This is one of four walls of a square pedestal that carries a welding robot. It stands between two neighbouring walls whose inner faces are 354 mm apart, and its outer face lies 185 mm from the pedestal's centre. Its lower edge rests on a foot plate at 240 mm above the floor and its upper edge meets a top plate at 998 mm. The robot weighs 300 kg and may hold its weight up to 1 m from the centre; its cables run up inside, where a way 300 mm square must stay free. At two per machine and 40 machines, 80 are made a year.

Stiffness matters more than strength here, since the robot's aim depends on the pedestal. The wall is a plain rectangle, 354 x 758 mm, laser-cut from 8 mm S235 and welded along all four edges. With four such walls the box has a section modulus of about 1.37e6 mm³, so 3 kN at 1 m gives only 2 MPa, and the top bends by about 0.02 mm.

The 8 mm wall leaves 354 mm clear inside for the cables. It has no holes or bends; the neighbouring walls overlap its edges, which leaves a straight corner for each weld.

CAD program (CadQuery, mm):

```python
"""Pedestal side, drawn lying flat: the origin is the middle of its outer face, y points up the pedestal and z points into it."""

import cadquery as cq

CROSS_FOOT_T = 30
TIE_H = 160
PED_PAD_T = 22
PED_PAD_Z = CROSS_FOOT_T + TIE_H
PED_FOOT_T = 28
PED_FOOT_Z = PED_PAD_Z + PED_PAD_T
PED_W, PED_WALL = 370, 8
PED_TOP_Z = 1020
PED_TOP_T = 22
PED_WALL_Z = PED_FOOT_Z + PED_FOOT_T
PED_WALL_H = PED_TOP_Z - PED_TOP_T - PED_WALL_Z
width = PED_W - 2 * PED_WALL
length = PED_WALL_H
thickness = PED_WALL

result = cq.Workplane("XY").rect(width, length).extrude(thickness)
```
